The spray tank of our drone holds 10 L. One person lifts it out upward, full, and sets in another. Datum: the ground under the middle of the frame's opening, nose toward +y.

- Opening: 250 mm wide, 128 mm long.
- Two rubber pads on the rails carry the tank at z 416: x ±125 to ±147, y −58 to +18. They also line the sides of the opening, in to x ±123.1. A bead on each, at z 384, bulges inward to x ±121.9 to hold the tank down.
- Two deck tabs, at x ±22 and 10 mm wide, reach back to y 50. They must stop a tank that is the wrong way round.
- Above the deck, keep between y −79 and +81, and below z 570.
- Caps: 83 mm filler neck and 43 mm drain neck, thread pitch 5 mm.
- An outlet fitting is welded into a 23 mm hole at z 150, facing the nose.
- Two feet, 38 x 110 mm, are welded below at x ±99.

Landing reaches 3 g. The liquid is farm chemicals. 3,000 a year.

A closed vessel for chemicals, made 3,000 times a year, suits blow-moulded HDPE. It also welds to the outlet and the feet.

The lower body is 246 x 124 mm, so it drops through the bare opening with 2 mm to spare on each side. Between the pads only 0.1 mm a side is left, and their beads give way by 1.1 mm as it passes. Above the rails it widens to 322 x 156 mm, and these shoulders rest on the pads. At 3 g the liquid's 294 N on 3,300 mm² of pad is only 0.09 MPa. The whole holds about 11 L.

A channel 22 mm deep runs down the nose side. It clears the deck's tabs and sinks the outlet; the other side has only a 7 mm panel, so a reversed tank won't enter. Shallow panels stiffen the 2 mm walls, and side grooves take the pads' beads.

The handle is a hollow loop blown with the body. The filler neck leans 33° aside to clear it; it is blown shut and cut open. The drain neck is the lowest point, where the tank is blown.

The part in FreeCAD (millimetres):

```python
"""Tank."""

import math

import FreeCAD as App
import Part
from FreeCAD import Vector

ARM_Z = 388
TANK_WALL = 2
TANK_DRAFT = 1
SUMP_HALF, SUMP_DEEP, TANK_FLOOR, SHOULDER_Z, SHOULDER_DEEP = 123, 62, 127, 416, 78
SHOULDER = [(-161, SHOULDER_Z), (161, SHOULDER_Z), (161, 438), (122, 500), (-92, 500), (-147, 464), (-161, 438)]
SHOULDER_SIDE = [(-20, 400), (SHOULDER_DEEP, 400), (SHOULDER_DEEP, 480), (32, 503), (-20, 503)]
HANDLE = [(-100, 475), (-62, 475), (-39, 533), (85, 533), (95, 475), (136, 475), (117, 538), (99, 562), (-55, 562), (-74, 535)]
HANDLE_HALF = 16
FILLER_AT, FILLER_TILT, FILLER_D, DRAIN_D, DRAIN_Z = (-134, 516), 33, 83, 43, 88
GASKET_SQUEEZED = 1.7
STRAINER_RIM = 1
NECK_PITCH, NECK_TURNS, NECK_RIDGE, NECK_CREST, NECK_FLANK, NECK_START = 5, 2, 2, 1.4, 15, 17  # starts below the cap's seat
TETHER_AT, TETHER_D, TETHER_T = (-43, -27), 11, 4
FILLER_LIFT = STRAINER_RIM + 2 * GASKET_SQUEEZED  # a gasket on each side of the strainer's rim
CHANNEL_HALF = 30
CHANNEL_DEEP = 22
OUTLET_Z = 150
BOSS_HOLE = 23
FOOT_X = 99
FOOT_W = 38
FOOT_L = 110
FOOT_WALL = 2
FOOT_BOSS = 7
BEAD_Z = 384
BEAD_DEEP = 1.2
X, Y, Z = Vector(1, 0, 0), Vector(0, 1, 0), Vector(0, 0, 1)


def outline(points, inset=0):
    """The corners of a polygon, drawn in by inset."""
    corners = [Vector(x, y, 0) for x, y in points]
    following = corners[1:] + corners[:1]
    turn = math.copysign(1, sum(a.cross(b).z for a, b in zip(corners, following)))
    inward = []
    for a, b in zip(corners, following):
        along = (b - a).normalize()
        inward.append(Vector(-along.y, along.x, 0) * turn)
    drawn = []
    for i, corner in enumerate(corners):
        before, after = inward[i - 1], inward[i]
        moved = corner + (before + after) * (inset / (1 + before.dot(after)))
        drawn.append((moved.x, moved.y))
    return drawn


def upright(points, y=0):
    """Points of a front view, at a given y."""
    return [Vector(x, y, z) for x, z in points]


def polygon(corners):
    return Part.Face(Part.makePolygon(corners + corners[:1]))


def rounded(corners, radii):
    """A closed wire with a radius for each corner."""
    bends = []
    for i, (corner, radius) in enumerate(zip(corners, radii)):
        back = (corners[i - 1] - corner).normalize()
        ahead = (corners[(i + 1) % len(corners)] - corner).normalize()
        half = back.getAngle(ahead) / 2
        reach = radius / math.tan(half)
        bisector = (back + ahead).normalize()
        bends.append((radius, corner + back * reach, corner + bisector * (radius / math.sin(half) - radius), corner + ahead * reach))
    edges = []
    for i, (radius, start, mid, end) in enumerate(bends):
        edges.append(Part.LineSegment(bends[i - 1][3], start).toShape())
        if radius:
            edges.append(Part.Arc(start, mid, end).toShape())
    return Part.Wire(edges)


def both_sides(half):
    return half + [(-x, y) for x, y in reversed(half)]


def pad(width, length, radius, at, up):
    """A rounded rectangle, its width along x and its length along up."""
    corners = [at + X * (i * width / 2) + up * (j * length / 2) for i, j in ((-1, -1), (1, -1), (1, 1), (-1, 1))]
    return rounded(corners, [radius] * 4)


def tapered(points, depth):
    """A drafted block from the parting towards -y."""
    near = upright(points)
    far = upright(outline(points, depth * math.tan(math.radians(TANK_DRAFT))), -depth)
    return Part.makeLoft([Part.makePolygon(corners + corners[:1]) for corners in (near, far)], True, True)


FILLER = App.Placement(Vector(FILLER_AT[0], 0, FILLER_AT[1]), App.Rotation(Y, -FILLER_TILT))
DRAIN = App.Placement(Vector(0, 0, DRAIN_Z), App.Rotation(X, 180))


def neck_thread(root, crest, width, low, turns):
    """Turns of a coarse trapezoidal thread, rising from low: a neck's ridge or a cap's groove, so wide at its crest."""
    foot = width / 2 + (crest - root) * math.tan(math.radians(NECK_FLANK))
    helix = Part.makeHelix(NECK_PITCH, turns * NECK_PITCH, crest)
    helix.translate(Vector(0, 0, low))
    corners = upright([(root, low - foot), (crest + 0.02, low - width / 2), (crest, low + width / 2), (root, low + foot)])
    profile = Part.makePolygon(corners + corners[:1])
    return Part.Wire(helix.Edges).makePipeShell([profile], True, True)


def middle(edge):
    return edge.valueAt(edge.getParameterByLength(edge.Length / 2))


def creases(solid):
    """The hollow edges of a solid."""
    sides = {}
    for face in solid.Faces:
        for edge in face.Edges:
            if not edge.Degenerated:
                sides.setdefault(edge.hashCode(), (edge, []))[1].append(face)
    hollow = []
    for edge, faces in sides.values():
        if len(faces) < 2:
            continue
        point = middle(edge)
        first, other = [face.normalAt(*face.Surface.parameter(point)) for face in faces[:2]]
        # Stepping out of one face and into the other stays in the solid only at a hollow edge
        if first.cross(other).Length > 0.1 and solid.isInside(point + (first - other).normalize() * 0.02, 1e-6, False):
            hollow.append(edge)
    return hollow


def off_parting(piece):
    return [edge for edge in piece.Edges if abs(middle(edge).y) > 0.01]


def tank_shoulder(inset):
    half = tapered(outline(SHOULDER, inset), SHOULDER_DEEP + 5)
    side = outline([(-y, z) for y, z in SHOULDER_SIDE], inset)
    half = half.common(polygon([Vector(-200, y, z) for y, z in side]).extrude(X * 400))
    return half.makeFillet(9 - inset, off_parting(half))


def tank_sump(inset):
    half = tapered(outline(both_sides([(SUMP_HALF, TANK_FLOOR), (SUMP_HALF, SHOULDER_Z + 30)]), inset), SUMP_DEEP - inset)
    half = half.makeFillet(12 - inset, [edge for edge in off_parting(half) if edge.Length > 2.2 * SUMP_HALF])
    return half.makeFillet(4 - inset, [edge for edge in off_parting(half) if middle(edge).z < TANK_FLOOR + 6])


def tank_handle(inset):
    radii = []
    for x, z in HANDLE:
        if z > HANDLE[2][1] + 1:
            radii.append(18 - inset)
        elif (x, z) in HANDLE[2:4]:
            radii.append(4 + inset)
        else:
            radii.append(0)
    deep = HANDLE_HALF - inset
    half = Part.Face(rounded(upright(outline(HANDLE, inset)), radii)).extrude(Y * -deep)
    return half.makeFillet(13 - inset, [edge for edge in half.Edges
                                        if middle(edge).y < 0.01 - deep and middle(edge).z > HANDLE[0][1] + 5])


def tank_foot_boss(inset):
    profile = pad(FOOT_W - 2 * (FOOT_WALL + inset), FOOT_L - 2 * (FOOT_WALL + inset), 12 - FOOT_WALL - inset, Vector(0, 0, TANK_FLOOR + 6), Y)
    boss = Part.Face(profile).extrude(Z * -(FOOT_BOSS + 6 - inset))
    return boss.makeFillet(4 - inset, [edge for edge in boss.Edges if middle(edge).z < TANK_FLOOR - FOOT_BOSS + inset + 0.01])


def tether_lug():
    """An eye under the filler neck, pinched flat at the parting."""
    lug = Part.makeCylinder(TETHER_D / 2, TETHER_T, Vector(TETHER_AT[0], -TETHER_T / 2, TETHER_AT[1]), Y)
    return lug.cut(Part.makeCylinder(1.5, 2 * TETHER_T, Vector(TETHER_AT[0] - 1.5, -TETHER_T, TETHER_AT[1]), Y))


def tank_form(inset):
    """The tank as a solid, its outside drawn in by inset. The filler neck is blown shut and cut open."""
    filler = Part.makeCylinder(FILLER_D / 2 - inset, 75, Vector(0, 0, 6 - inset - 75)).transformed(FILLER.toMatrix())
    drain = Part.makeCylinder(DRAIN_D / 2 - inset, TANK_FLOOR - DRAIN_Z + 50, Vector(0, 0, DRAIN_Z - 40))
    boss = tank_foot_boss(inset)
    form = tank_shoulder(inset)
    for piece in (tank_sump(inset), tank_handle(inset), filler, drain,
                  boss.translated(Vector(-FOOT_X, 0, 0)), boss.translated(Vector(FOOT_X, 0, 0))):
        form = form.fuse(piece)
    form = form.common(Part.makeBox(600, 200, 600, Vector(-300, -200, 0))).removeSplitter().Solids[0]
    form = form.makeFillet(8 + inset, [edge for edge in creases(form) if middle(edge).z > SHOULDER[3][1] + 2])
    form = form.makeFillet(3 + inset, [edge for edge in creases(form) if middle(edge).z > ARM_Z])
    form = form.makeFillet(2 + inset, [edge for edge in creases(form) if middle(edge).z < ARM_Z])
    form = form.fuse(form.mirror(Vector(0, 0, 0), Y)).removeSplitter()
    # Stiffening panels: face, the way in, depth, half width, bottom, top
    for y, inward, deep, half, low, high in ((-SHOULDER_DEEP, 1, 6, 48, 390, 468), (SHOULDER_DEEP, -1, 6, 48, 390, 468),
                                             (-SUMP_DEEP, 1, 7, 24, 160, 385), (SUMP_DEEP, -1, CHANNEL_DEEP, CHANNEL_HALF, 100, 380)):
        panel = [pad(2 * (half + grow), high - low + 2 * grow, 5 + grow, Vector(0, y + inward * (depth + inset), (low + high) / 2), Z)
                 for depth, grow in ((-1, 0.8 * (deep + 1) + 0.45 * inset), (deep, 0.45 * inset))]
        form = form.cut(Part.makeLoft(panel, True, True))
    for side in (-1, 1):  # grooves for the beads of the pads
        groove = [(side * (SUMP_HALF + x - inset), BEAD_Z + side * z) for x, z in ((3, -13), (3, 13), (-BEAD_DEEP - 0.2, 3), (-BEAD_DEEP - 0.2, -3))]
        form = form.cut(polygon(upright(groove, -SUMP_DEEP)).extrude(Y * (2 * SUMP_DEEP)))
    if not inset:
        for neck, d, lift in ((FILLER, FILLER_D, FILLER_LIFT), (DRAIN, DRAIN_D, GASKET_SQUEEZED)):
            ridge = neck_thread(d / 2 - 0.5, d / 2 + NECK_RIDGE, NECK_CREST, lift - NECK_START, NECK_TURNS)
            form = form.fuse(ridge.transformed(neck.toMatrix()))
        form = form.fuse(tether_lug().transformed(FILLER.toMatrix()))
    return form


tank = tank_form(0).cut(tank_form(TANK_WALL))
tank = tank.cut(Part.makeBox(400, 400, DRAIN_Z, Vector(-200, -200, 0)))
tank = tank.cut(Part.makeCylinder(FILLER_D / 2 + 1, 10).transformed(FILLER.toMatrix()))
tank = tank.cut(Part.makeCylinder(BOSS_HOLE / 2, SUMP_DEEP, Vector(0, 0, OUTLET_Z), Y))

result = tank
Part.show(result)
```
